- One of two guides on which a battery drawer slides out of a robot's steel hull. It carries the drawer, holds it down on rough ground, and steadies it while it hangs out by 200 mm.
- Sizes across count from the hull's centre line. The drawer's side is at 165. On it sits a plastic runner 276 long, 18 high and 10 thick, reaching to 175. The hull's wall is at 204.
- Lengthwise, the guide can be held by the rear wall and a bulkhead, whose facing sides are 505 apart. Both are mild steel. The drawer passes through an opening in the rear wall, which reaches to 177 on each side at the guide's height.
- An M8 stop bolt comes through the hull's wall at the runner's mid-height, 13 mm ahead of the rear wall, and must reach into the runner's path.
- The drawer weighs 36 kg; allow 3 g in bumps, so 530 N a guide.
- Damp hull, painted after assembly. 200 a year.

The runner has to be carried from below and held from above, and a channel lying on its side does both. I use mild steel channel, 25 high, 12 wide and 3 thick, sawn to 505 so that it reaches from wall to wall and can be welded at both ends. The web's back lies at 179, so the front end meets the bulkhead in full, but the rear end overlaps the rear wall by only 2 mm, beside the drawer's opening. There the weld runs down the web's back, 25 long, which keeps the bead out of the runner's way. A 3 mm fillet has about 50 mm² of throat, and 530 N puts 11 MPa of shear on it. Inside it is 19 high, which gives the 18 mm runner 1 mm of play. Rolled channel has a root radius of about 3 mm, though. At the runner's outer edges, 1 mm from the web, that leaves 17.5 mm, and the runner would jam. So both inside corners are milled square over the full length, flush with web and flanges, before the rail is welded in. The runner then keeps its play even when the drawer shifts sideways against the web.

The worst load is a bump with the drawer's weight at mid-span: 530 N × 505 / 4 = 67 N m. The section modulus is about 840 mm³, so the stress is 80 MPa, well inside S235. No bracket to the hull's wall is needed.

The only other machining is one 9 mm hole through the web, 13 mm from the rear end, which lets the M8 stop bolt into the runner's path. The upper flange also keeps the drawer from tipping if someone leans on it while it hangs out.

CAD program (build123d, mm):

```python
"""Rail. From the stern to the bulkhead. Its upper flange holds the drawer down.

Drawn on end: z runs forward from the stern's inner face, x is upright, and y runs toward the drawer from the web's back, which lies 179 from the hull's centre line."""

from build123d import *

CLEAR = {3: 3.4, 4: 4.5, 5: 5.5, 6: 6.6, 8: 9, 10: 11, 12: 13, 16: 18, 20: 21}
HULL_REAR = -340
STERN_T = 5
BULKHEAD_Y = 170
RAIL = (25, 12, 3)  # rolled channel, its inside corners milled square: the root radii would jam the runner
RAIL_Z = 212
RAIL_L = BULKHEAD_Y - HULL_REAR - STERN_T
RUNNER_Y = -118
DRAWER_TRAVEL = 200
DRAWER_STOP = (RUNNER_Y - DRAWER_TRAVEL - 4, RAIL_Z)  # an M8 bolt through each side stands in the runner's way
DOWN = (Align.CENTER, Align.CENTER, Align.MAX)


def facing(origin, z, x=None):
    """A place whose z axis, and x axis if it matters, point these ways."""
    return Plane(origin=origin, x_dir=x, z_dir=z).location


def drill(places, d, depth):
    """Holes from each place down its z axis."""
    with Locations(*places):
        Cylinder(d / 2, depth, align=DOWN, mode=Mode.SUBTRACT)


RAIL_HOLE = facing((0, 0, DRAWER_STOP[0] - HULL_REAR - STERN_T), (0, -1, 0))

height, width, wall = RAIL
with BuildPart() as rail:
    with BuildSketch():
        Rectangle(height, width, align=(Align.CENTER, Align.MIN))
        with Locations((0, wall)):
            Rectangle(height - 2 * wall, width, align=(Align.CENTER, Align.MIN), mode=Mode.SUBTRACT)
    extrude(amount=RAIL_L)
    drill([RAIL_HOLE], CLEAR[8], wall)

result = rail.part
```
